Please design the closing half of a circuit breaker's case, 2,000,000 a year. Our large moulds open straight, without slides.

Datum: middle of the rail's face, X forward, Y up, depth from the seam. The case is 82 high with a nose 45 high; this half may be 8.9 deep. The other half has a tongue 0.7 thick, 0.8 inside the outline and 0.8 high, rising to 4.7 along the rail, where it is 0.82 thick and 0.93 inside the outline. Its seven sleeves, 4.25 outside and 4.7 high, take 2.5 rivets at (41, ±25.6), (52, -19), (9, 34.5), (3.4, -31), (12, 12.5) and (26.2, -1.45).

Two steel pins of 2 mm reach 8.0 deep at (45.5, 7) and (59, -9.5); nobody may touch them. The pieces on them reach 5.0 and 4.4 deep. Terminal cages, 6.7 deep and 9 high, slide along X at Y ±33.5 and must not turn under 3 N m. A magnet yoke reaches 6.2 deep. Arc gas must leave at the lower rear.

The half has to close, insulate and locate, and it must come out of a straight-opening mould. I mould it in flame-retardant PA6 and draw it across the width, so every opening on the edge is a notch at the seam. The floor is 1.2 mm and the ribs are 1.2 mm, with 0.6 degrees of draft.

A rebate 0.9 deep takes the tongue and deepens to 4.9 along the rail. The rivet bosses are bored 4.35 for the sleeves, also 4.9 deep, with a cone at the mouth so that seven sleeves find their holes together.

The pin holes are blind. They stop 8.1 from the seam and leave 0.8 of plastic over the steel. Their bosses end at 5.2 and 4.6, which gives the moving pieces 0.2 of side play.

Walls above and below each cage stop it turning, and low ribs 6.8 from the seam guide its side. The yoke gets ribs at 6.3. Two notches 1.7 wide and 6.5 deep at the lower rear form half of the gas vents.

The part in build123d (millimetres):

```python
"""Cover shell."""

from math import atan2, degrees
from build123d import *

WIDTH, HEIGHT, NOSE_H = 17.8, 82, 45
LEDGE, HUMP_R, HUMP_STEP, SLOT_W = (0.8, 1.9), 8, 0.5, 9.1
BACK, SHOULDER, CHIN, FACE = -5.5, 44, 62, 66  # depths
WALL, FLOOR, RIB, LAP, DRAFT, PLAY = 1.5, 1.2, 1.2, 0.8, 0.6, 0.1
RAIL, RAIL_LIP, RAIL_FLARE, RAIL_HOOK, RAIL_LEAD = 35.3 / 2, 1.1, 1.6, 15.5, 1.5  # DIN foot for an EN 60715 rail 35 x 7.5
HEEL, VENTS, VENT = (8.5, 5), (3.1, 6), (1.7, 13)  # lower rear corner, cut away over the latch
FULCRUM, ANVIL = Vector(12, 12.5), Vector(26.2, -1.45)  # rivets in the arc chamber; their bosses carry the runner and the fixed contact
RIVETS = [(41, 25.6), (41, -25.6), (52, -19), (9, 34.5), (3.4, -31), FULCRUM, ANVIL]
RIVET_D = 2.5
RIVET_HEAD = 3.6
RIVET_SINK = 0.5
RIVET_BOSS = 5.9
BOSS_D = 5.2
SLEEVE_D, DEEP_LAP, REAR_WALL, LEAD_IN = 4.25, 4.7, 1.75, 0.3  # over 6.3 of creepage along the seam, from live metal to the rivets and the rail
HALF, END, NOSE = WIDTH / 2, HEIGHT / 2, NOSE_H / 2
ROOM, FRONT = HALF - FLOOR, FACE - FLOOR
CAP_EDGE, NOTCH_TOP = 7.4, 13.2
NOTCH = 1.15
LID_PIVOT = Vector(64.5, 11.5)
LID_EYE = 1.5
LID_ARM = 1.9
PIP_D = 1.5
NUB_AT, NUB = 2.1, (0.25, 0.7, 0.3)  # cones that snap behind the cap when the label cover is shut, and rest on its face when it is up
SNAP_X = 57.5
SNAP_Y = (14.5, 18.5)
BARB_L = 1.8
EAR_Y, EAR_T, EAR_L = 19.5, 0.6, 2.5
HANDLE, SWING = Vector(59, -9.5), 80
DRUM_R, DRUM_W, STEM_T = 6.6, 8.8, 4.4
SCREW_Y = 33.5
ACCESS_D = 7.4
SCREW_L = 13
HEAD_D = 8
HEAD_RIM = 1.9
HEAD_H = 2.9
JAW, OPENING, MOUTH_W, JAW_SEAT = 24, 7.4, 8, 0.9  # comb terminal, also for wire to 25 mm2
CAGE_T = 2
CAGE_W = 13.4
CAGE_L = 9
SHUTTER_FOOT = 1
APRON = (4.6, 10, 1.2)
STRIP_T = 1.2
STRIP_W = 7.6
STRIP_R = 1
MAIN = Vector(45.5, 7)
PIN_D = 2
PIN_L = 16
FLAG_Z = (-5.4, -4.2)
LEVER_Z = (2.2, 5)
OPENER = Vector(11.5, 2)
SEAT = Vector(0.5, 7.5)
SEAT_WALL = 7
CORE_X = 37
CORE_TAIL = 1.5
STROKE = 2.4
WELL = (3, 6)
ROD_HEAD = (2.8, 0.6)
TUBE_D, TUBE_FLOOR = 8.1, 0.9
YOKE_T, YOKE_W, YOKE_X, YOKE_Y = 1.5, 12.4, (31.2, 45.7), (-19.4, -3)
COIL_WIRE = 2.2
COIL_R = 5.25
COIL_TURNS = 5
COIL_PITCH = 2.3
BIMETAL_AT = Vector(2.1, 18.3)
BIMETAL_FOOT = 3.7
RUNNER_T = 0.8
RUNNER_END = -24.3
ADJUSTER_X = 3.7
NUT_Y = 25
NUT_H = 2.4
TIP_AT = Vector(23.5, 2.7)
PARTITION = Vector(28, 16.1)
ARM_SLOT = 2
PLATE_L = 15.5
CHUTE = Vector(14.3, -14.3)
LATCH_X, LATCH_W, LATCH_BAR, LATCH_SEAT, LATCH_POST, LATCH_TRAVEL = (-4.35, -0.05), 12, 1, -23.5, Vector(-1.7, -32.5), 2.4
SPRINGS = {
    "opening": (0.55, 5.5, 6, 16.8, NOSE - WALL - MAIN.Y - OPENER.Y),
    "contact": (0.6, 4, 4, 8.1, SEAT_WALL - SEAT.X),
    "catch": (0.2, 2.6, 6, 8.5, SEAT_WALL - SEAT.X),
    "core": (0.35, 2.7, 11, 11.1, WELL[1] - ROD_HEAD[1] + STROKE),
    "latch": (0.4, 2.8, 10, 11, LATCH_SEAT - LATCH_POST.Y),
}


def turn(point, angle):
    return Vector(point).rotate(Axis.Z, angle)


def bearing(way):
    return degrees(atan2(way.Y, way.X))


OFF = -SWING / 2
TUBE_Y = YOKE_Y[0] - YOKE_T / 2 - CORE_TAIL
COIL_L = COIL_TURNS * COIL_PITCH
COIL_Y = (sum(YOKE_Y) - COIL_L) / 2
JAW_X, JAW_END, JAW_ROOT = JAW - STRIP_T / 2, END - WALL - PLAY, 26.6
LEAD_X, HORN_X, HORN_Y = CORE_X - COIL_R - (COIL_WIRE + STRIP_T) / 2, 26.6, TIP_AT.Y - STRIP_T / 2
FOOT_X, SADDLE_Y = BIMETAL_AT.X + BIMETAL_FOOT, FULCRUM.Y + (RIVET_BOSS + RUNNER_T) / 2
RUNNER_X, RUNNER_Y = REAR_WALL + PLAY + RUNNER_T / 2, BIMETAL_AT.Y - RUNNER_T / 2
UPPER_PLATE = [(JAW_X, JAW_END), (JAW_X, JAW_ROOT), (14.5, JAW_ROOT)]
LOWER_PLATE = [(JAW_X, -JAW_END), (JAW_X, -JAW_ROOT), (LEAD_X, -JAW_ROOT), (LEAD_X, COIL_Y + 1)]
APEX, BEND = Vector(21.8, SADDLE_Y), Vector(RUNNER_X, -1)
CAGE_BACK = JAW - STRIP_T - OPENING - CAGE_T
BESIDE = RIB / 2 + PLAY
POCKET_X, POCKET_Y, KEEPER_X = CAGE_BACK - SHUTTER_FOOT - RIB / 2, SCREW_Y - CAGE_L / 2 - PLAY - BESIDE, JAW + SCREW_L + HEAD_RIM + 0.4
SHEATH = CAGE_BACK - APRON[0] - PLAY - BESIDE, SCREW_Y + CAGE_L / 2 - 2 * PLAY - BESIDE
YOKE_WALL = Vector(YOKE_X[1] + YOKE_T / 2 + BESIDE, YOKE_Y[1] + YOKE_T / 2 + BESIDE)
HORN_WALL, DUCT_Y, TRAP = HORN_X + STRIP_T / 2 + BESIDE, -24.2, (2.75 + BESIDE, NUT_Y - BESIDE, NUT_Y + NUT_H + RIB / 2)
SADDLE, TAIL_SEAT = Vector(JAW + 1.6, JAW_ROOT - STRIP_T / 2 - BESIDE), Vector(RUNNER_X + (RUNNER_T + RIB) / 2, RUNNER_END - 2 * PLAY - BESIDE)
BACKING = [BEND + turn((along, RUNNER_T / 2 + 2 * PLAY + BESIDE), bearing(APEX - BEND)) for along in (0, (APEX - BEND).length - 4.6)]
POCKET = [[(SHOULDER - 1, POCKET_Y), (POCKET_X, POCKET_Y), (POCKET_X, SHEATH[1]), SHEATH, (SHEATH[0], END - 1)],  # with a sheath for the shutter
          *[[(x, SCREW_Y + CAGE_L / 2 + 2 * PLAY), (x, END - 1)] for x in (JAW - STRIP_T - BESIDE, JAW + BESIDE, JAW + 5, JAW + 9)]]  # the first two seat the jaw's end
OPENER_RIBS = [[(MAIN.X + OPENER.X + dx, NOSE - 1), (MAIN.X + OPENER.X + dx, NOSE - 3.4)] for dx in (0, -3.7, 3.7)]
WALLS = [
    *[[(x, side * y) for x, y in line] for line in POCKET for side in (1, -1)],  # terminal pockets
    *OPENER_RIBS[1:],  # pocket of the opening spring
    [(CORE_X + 3.5, YOKE_WALL.Y), YOKE_WALL, (YOKE_WALL.X, 1 - NOSE)],  # between yoke and handle
    [(x, YOKE_Y[0] - YOKE_T / 2 - BESIDE) for x in (CORE_X + TUBE_D / 2 + 0.3, YOKE_WALL.X)],  # under the yoke
    [(x, TUBE_Y - TUBE_FLOOR - BESIDE) for x in (CORE_X - 4, SHOULDER - 1)],  # under the coil tube
    [(TIP_AT.X - 2.5, HORN_Y - (STRIP_T + RIB) / 2), (ANVIL.X, HORN_Y - (STRIP_T + RIB) / 2)],  # under the fixed contact
    [(HORN_WALL, ANVIL.Y), (HORN_WALL, -POCKET_Y)], [(APEX.X - 1.2, PARTITION.Y), PARTITION, PARTITION - Vector(0, 1.1)],  # round the arc chamber
    BACKING, [(1, TAIL_SEAT.Y), TAIL_SEAT, TAIL_SEAT + Vector(0, 2.8)],  # behind the runner, and the seat of its tail
    [(JAW - 4.5, SADDLE.Y), SADDLE, (SADDLE.X, POCKET_Y)],  # under the upper terminal plate
    [(HORN_WALL, DUCT_Y), (21.5, DUCT_Y), (21.5, -POCKET_Y)], [(POCKET_X + 1, -POCKET_Y), (9, -POCKET_Y)],  # exhaust duct and baffle
    [(BACK + 1, TRAP[1]), (ADJUSTER_X + TRAP[0], TRAP[1]), (ADJUSTER_X + TRAP[0], TRAP[2]), (BACK + 1, TRAP[2])],  # nut trap
    [(ADJUSTER_X - TRAP[0], y) for y in (RAIL + 1, TRAP[2])],
    *[[(ADJUSTER_X + dx, TRAP[2]), (ADJUSTER_X + dx, to)] for dx, to in ((-2.3, END - 1), (2.3, RIVETS[3][1]))],  # take the nut's thrust
    [(x, LATCH_POST.Y - RIB / 2) for x in (1, LATCH_X[0] + LATCH_BAR + 2 * PLAY)],  # seat of the latch spring
]
CHUTE_TOP = CHUTE.Y + PLATE_L / 2 + BESIDE
LEDGES = {
    CAGE_W: [[(POCKET_X, y), (JAW + SCREW_L - 2, y)] for middle in (SCREW_Y, -SCREW_Y) for y in (middle - 2.6, middle + 2.6)],
    STRIP_W: [
        [(1, 2 * CHUTE.Y - CHUTE_TOP), (6, 2 * CHUTE.Y - CHUTE_TOP)], [(1, CHUTE_TOP), (6, CHUTE_TOP)], [(21, CHUTE_TOP), (LEAD_X + 0.3, CHUTE_TOP)],
        *[[(x, y), (to, y)] for x, to in ((1, WALL + RIB), (HORN_X - BESIDE, LEAD_X + 0.3)) for y in (-11, YOKE_Y[0])],  # round the chute
        [(1, RUNNER_Y - 0.3), (FOOT_X, RUNNER_Y - 0.3)], [(APEX.X - 4.8, SADDLE_Y - 2.3), (APEX.X - 0.8, PARTITION.Y)],  # beside the runner
        [(TIP_AT.X, 1), TIP_AT], [(PARTITION.X, 0), (PARTITION.X, TIP_AT.Y + 1)],  # beside the fixed contact
        [(21, 7), (13, 2.5), (10.5, CHUTE_TOP - 0.4)],  # narrows the arc's way
    ],
    ARM_SLOT: [[(PARTITION.X, TIP_AT.Y + PLAY), (PARTITION.X, PARTITION.Y - 1)]],  # parts the arc from the mechanism, and guides the arm
    YOKE_W: [[(x, TUBE_Y - TUBE_FLOOR - BESIDE), (x, YOKE_WALL.Y - 0.3)] for x in (CORE_X - 3.2, CORE_X + 5.5)],
    LATCH_W: [[(BACK + 0.5, y), (1, y)] for y in (-RAIL - 2, LATCH_POST.Y - 1.5)],
    SPRINGS["latch"][1]: [[(LATCH_X[0] + LATCH_BAR + 2 * PLAY, y), (1, y)] for y in (LATCH_SEAT - LATCH_TRAVEL - RIB / 2, LATCH_POST.Y + 3)],
}
ON_BASE, UNDER_BASE = (Align.CENTER, Align.CENTER, Align.MIN), (Align.CENTER, Align.CENTER, Align.MAX)


def level(z):
    return Plane.XY.offset(z)


def rect(x0, x1, y0, y1, mode=Mode.ADD):
    """A rectangle by its edges."""
    with Locations(((x0 + x1) / 2, (y0 + y1) / 2)):
        Rectangle(abs(x1 - x0), abs(y1 - y0), mode=mode)


def disc(at, d, mode=Mode.ADD):
    with Locations(at):
        Circle(d / 2, mode=mode)


def band(points, t=RIB, r=0.3):
    """A face of even thickness t along the points, with inside radius r at the corners."""
    with BuildSketch(mode=Mode.PRIVATE) as face:
        with BuildLine():
            FilletPolyline(points, radius=r + t / 2) if len(points) > 2 else Line(points)
        trace(line_width=t)
    return face.sketch


def sector(r0, r1, middle, angle):
    """A piece of a ring."""
    with BuildSketch(mode=Mode.PRIVATE) as face:
        with BuildLine():
            CenterArc((0, 0), (r0 + r1) / 2, middle - angle / 2, angle)
        trace(line_width=r1 - r0)
    return face.sketch


def drafted(amount, mode=Mode.ADD):
    """Extrudes the last sketch with draft: what is added narrows, what is cut widens."""
    solids = []
    for prism in extrude(amount=amount, mode=Mode.PRIVATE).solids():
        foot = prism.faces().sort_by(Axis.Z)[0 if amount > 0 else -1]
        sides = [face for face in prism.faces() if abs(face.normal_at().Z) < 0.5]
        solids.append(prism.draft(sides, Plane(foot.center(), z_dir=(0, 0, amount)), DRAFT if mode == Mode.ADD else -DRAFT))
    add(solids, mode=mode)


def case_outline(inset=0):
    """The side view of the case, or a line inside it; the wall along the rail is thicker."""
    rear = inset * (REAR_WALL / WALL - 1)
    with BuildSketch(mode=Mode.PRIVATE) as face:
        Polygon((rear, HEEL[1] - END), (HEEL[0], -END), (SHOULDER, -END), (SHOULDER, -NOSE), (CHIN, -NOSE), (CHIN, HANDLE.Y), (FRONT, 0),
                (FRONT, NOSE), (SHOULDER, NOSE), (SHOULDER, END), (BACK, END), (BACK, RAIL + rear), (rear, RAIL + rear), align=None)
        if inset:
            offset(amount=-inset, kind=Kind.INTERSECTION)
    return face.sketch


def half_shell(cover):
    """What both shells share, lying below the seam; the cover has a rebate where the base has a tongue."""
    with BuildSketch(mode=Mode.PRIVATE) as plan:
        add(case_outline())
        disc(HANDLE, 2 * HUMP_R)
        Polygon(HANDLE + turn((HUMP_R - 0.5, 0), 57), (FACE, LEDGE[0]), (FACE, LEDGE[1]), (FRONT - 1, LEDGE[1]), align=None)
        Polygon((-4.4, RAIL), (-2.8, RAIL_HOOK), (-RAIL_FLARE, RAIL_HOOK), (-RAIL_LIP, RAIL), align=None)  # fixed hook
        Polygon((BACK, HEEL[1] + 1 - END), (1, HEEL[1] + 1 - END), (1, -RAIL), (BACK + RAIL_LEAD, -RAIL), (BACK, -RAIL - RAIL_LEAD), align=None)  # latch housing
    room, lap_out, lap_in = map(case_outline, (WALL, LAP - PLAY if cover else LAP, WALL + PLAY))
    with BuildPart() as half:
        with BuildSketch(level(-ROOM)):
            add(plan.sketch)
        extrude(amount=-FLOOR)
        with BuildSketch(level(-ROOM)):
            add(plan.sketch)
            add(room, mode=Mode.SUBTRACT)
            disc(HANDLE, 2 * DRUM_R + 4 * PLAY, Mode.SUBTRACT)
            rect(CHIN, FACE, CAP_EDGE, NOSE - WALL, Mode.SUBTRACT)  # open under the cap
            rect(sum(LATCH_X), 0, -END, -RAIL, Mode.SUBTRACT)  # latch channel
            add([band(line) for line in WALLS])
            for side in (1, -1):
                rect(KEEPER_X - RIB, KEEPER_X + RIB, side * POCKET_Y, side * (END - 1))  # keeps the screw in
                rect(RIVETS[0][0] + 0.5, SHOULDER - 1, side * (NOSE - WALL), side * POCKET_Y)
            with Locations(RIVETS):
                Circle(RIVET_BOSS / 2)
        drafted(ROOM)
        for width, lines in LEDGES.items():
            with BuildSketch(level(-ROOM)):
                add([band(line) for line in lines])
            drafted(ROOM - width / 2 - PLAY)
        for at, face in ((MAIN, LEVER_Z[1] if cover else -FLAG_Z[0]), (HANDLE, DRUM_W / 2)):  # pin bosses
            with BuildSketch(level(-ROOM)):
                disc(at, BOSS_D)
            drafted(ROOM - face - 2 * PLAY)
            with BuildSketch(level(-PIN_L / 2 - PLAY)):
                disc(at, PIN_D + 0.05)
            extrude(amount=HALF, mode=Mode.SUBTRACT)
            with Locations(at + Vector(0, 0, -face - 2 * PLAY)):
                Cone(PIN_D / 2, PIN_D / 2 + LEAD_IN, LEAD_IN, align=UNDER_BASE, mode=Mode.SUBTRACT)
        with BuildSketch(level(-ROOM)):  # bearing of the label cover
            rect(FRONT - 3, FRONT, CAP_EDGE - 1, NOTCH_TOP + 0.8)
        extrude(amount=1)
        with BuildSketch(level(-STRIP_W / 2 - PLAY)):  # seats of the terminal plates
            add([band(line, STRIP_T + 2 * PLAY, STRIP_R - PLAY) for line in (UPPER_PLATE, LOWER_PLATE)])
        drafted(HALF, Mode.SUBTRACT)
        for width, front in ((MOUTH_W, JAW - STRIP_T - RIB - 2 * PLAY), (STRIP_W - 2 * JAW_SEAT, JAW - STRIP_T)):  # wire mouths
            with BuildSketch(level(-width / 2)):
                for side in (1, -1):
                    rect(CAGE_BACK + CAGE_T + (width < MOUTH_W), front, side * (END - 3), side * (END + 1))
            drafted(HALF, Mode.SUBTRACT)
        with BuildSketch(level(-VENT[1] / 2)), Locations([(x, 3 - END) for x in VENTS]):  # vents
            Rectangle(VENT[0], HEEL[1] + 2)
        drafted(HALF, Mode.SUBTRACT)
        with BuildSketch(level(-SLOT_W / 2)):  # handle slot; its ends stop the stem
            apex = HANDLE - Vector(STEM_T / 2 / turn((1, 0), -OFF).Y, 0)
            Polygon(apex, *[apex + turn((3 * DRUM_R, 0), angle) for angle in (OFF, -OFF)], align=None)
            rect(HANDLE.X, FACE, HANDLE.Y, HANDLE.Y + DRUM_R + PLAY)
        drafted(HALF, Mode.SUBTRACT)
        with Locations([Plane.YZ.offset(KEEPER_X) * Pos(y, 0) for y in (SCREW_Y, -SCREW_Y)]):
            Cylinder(ACCESS_D / 2, SHOULDER - KEEPER_X, align=ON_BASE, mode=Mode.SUBTRACT)
            Cylinder(HEAD_D / 2 + 0.15, HEAD_H, align=UNDER_BASE, mode=Mode.SUBTRACT)
        with BuildSketch(Plane.XZ.offset(-END)):  # way to the calibration screw
            disc((ADJUSTER_X, 0), 3.2)
        extrude(amount=END - TRAP[1] + RIB, mode=Mode.SUBTRACT)
        with BuildSketch(level(-HALF)):  # step of the cheek
            rect(FRONT + 0.2, FACE + 2, HANDLE.Y - HUMP_R, HANDLE.Y + HUMP_R - 2)
        extrude(amount=HUMP_STEP, mode=Mode.SUBTRACT)
        with BuildSketch(level(-HALF)):  # room for the label cover's arm
            rect(FACE - LID_ARM - PLAY, FACE, LEDGE[1], NOTCH_TOP)
            rect(FACE - 2 * LID_EYE - 2 * PLAY, FACE, 2 * LID_PIVOT.Y - NOTCH_TOP, NOTCH_TOP)
        extrude(amount=NOTCH, mode=Mode.SUBTRACT)
        with BuildSketch(level(-HALF)):  # for its nub
            disc(LID_PIVOT - Vector(0, NUB_AT), 2 * (NUB[1] + PLAY))
        extrude(amount=NOTCH + NUB[2], mode=Mode.SUBTRACT)
        with BuildSketch(level(-HALF)):  # for the cap's ear
            rect(FRONT - EAR_L - PLAY, FRONT, EAR_Y - PLAY, NOSE)
        extrude(amount=EAR_T + PLAY / 2, mode=Mode.SUBTRACT)
        with BuildSketch(level(-HALF)):  # for the cap's barb and the label cover's pip
            rect(SNAP_X - BARB_L - 0.2, SNAP_X + 0.15, SNAP_Y[0] - 0.15, SNAP_Y[1] + 0.15)
            disc(LID_PIVOT, PIP_D + 2 * PLAY)
        extrude(amount=HALF, mode=Mode.SUBTRACT)
        seam = Sketch(half.faces().group_by(Axis.Z)[-1])
        with BuildSketch() as lap:  # lapped edge
            add(lap_out)
            add(lap_in if cover else room, mode=Mode.SUBTRACT)
            if not cover:
                add(seam, mode=Mode.INTERSECT)
        extrude(amount=-LAP - PLAY, mode=Mode.SUBTRACT) if cover else extrude(amount=LAP)
        with BuildSketch(level(-DEEP_LAP - 2 * PLAY if cover else LAP)):  # deep lap along the rail
            add(lap.sketch)
            rect(BACK + 2, 2 * WALL, -JAW_ROOT, RAIL + 2 * WALL, Mode.INTERSECT)
        drafted(HALF, Mode.SUBTRACT) if cover else drafted(DEEP_LAP - LAP)
        with BuildSketch(level(-DEEP_LAP - 2 * PLAY if cover else 0)), Locations(RIVETS):  # sleeves round the rivets
            Circle(SLEEVE_D / 2 + (PLAY / 2 if cover else 0))
        drafted(HALF, Mode.SUBTRACT) if cover else drafted(DEEP_LAP)
        if cover:
            with Locations(RIVETS):
                Cone(SLEEVE_D / 2, SLEEVE_D / 2 + LEAD_IN, 2 * LEAD_IN, align=UNDER_BASE, mode=Mode.SUBTRACT)
        with BuildSketch(level(-HALF)), Locations(RIVETS):
            Circle((RIVET_D + PLAY) / 2)
        drafted(WIDTH, Mode.SUBTRACT)
        with BuildSketch(level(-HALF)), Locations(RIVETS):
            Circle(RIVET_HEAD / 2 + 2 * PLAY)
        extrude(amount=RIVET_SINK, mode=Mode.SUBTRACT)
    return half.part


with BuildPart() as cover:
    add(half_shell(cover=True))
    with BuildSketch(level(-ROOM)):  # keeps the opening spring in its pocket
        add(band(OPENER_RIBS[0]))
    drafted(ROOM - LAP - PLAY)
    with BuildSketch(level(-ROOM)), Locations(MAIN):  # keeps the catch spring in its channel
        add(sector(SEAT.Y + 1.2, SEAT.Y + 1.2 + RIB, 65, 50))
    drafted(ROOM - LEVER_Z[1] - 2 * PLAY)
    mirror(about=Plane.XY, mode=Mode.REPLACE)

result = cover.part
```
